A wooden seat box under an armchair has rails 25 mm thick and 90 mm high that meet at right angles, and needs a brace inside each corner to keep it square. Measured from the inside corner and the box's underside, a bolt washer begins 88 mm along the side rail, a cross beam passes below with its top at 25 mm, and elastic webbing lies over the box at 90 mm. An outward push on the chair's arm tries to open a front corner with about 360 N; the rooms are dry, and four braces a chair make 8,000 a year.

With a load this small, a cheap wood and a large glued face are enough. I saw the block from 40 x 25 mm pine and mitre both ends at 45°, so it lies flat across the corner and touches each rail over 57 x 25 mm. The 360 N then pulls on the glue with only about 0.25 MPa.

The block is 110 mm long on its inner side and 30 mm on its outer side. It reaches 78 mm along each rail, 10 mm short of the washer, and leaves the corner itself open, so a bead of glue there does not hold it off.

One screw through each rail clamps the joint while the glue sets. The two 2.6 mm pilot holes are 20 mm deep and stop before they meet.

CAD program (CadQuery, mm):

```python
"""Corner block.

The origin is the middle of one mitred face, at half the block's thickness.
The box's inside corner is at x = 35, z = 35, and y = 0 lies 45 mm above the box's underside.
"""

import math
import cadquery as cq

TIMBER = 25
BLOCK_W, BLOCK_L, BLOCK_SCREW = 40, 70, 42
SHORT = 45
PINE_PILOT = 2.6


def cos(degrees):
    return math.cos(math.radians(degrees))


# along z, with its ends mitred at 45 degrees about y
x = BLOCK_W / 2
blank = (
    cq.Workplane("XZ")
    .polyline([(-x, -x), (x, x), (x, BLOCK_L - x), (-x, BLOCK_L + x)])
    .close()
    .extrude(TIMBER / 2, both=True)
)

# the mitres meet at x = BLOCK_L / 2; each screw is BLOCK_SCREW from there along its mitre
screw_x = BLOCK_L / 2 - BLOCK_SCREW * cos(45)
bores = [
    ((screw_x, 0, BLOCK_L - screw_x), (-1, 0, -1)),
    ((screw_x, 0, screw_x), (-1, 0, 1)),
]

piece = blank
for point, direction in bores:
    pilot = (
        cq.Workplane(cq.Plane(origin=point, xDir=(0, 1, 0), normal=direction))
        .circle(PINE_PILOT / 2)
        .extrude(SHORT - TIMBER)
    )
    piece = piece.cut(pilot)

result = piece
```
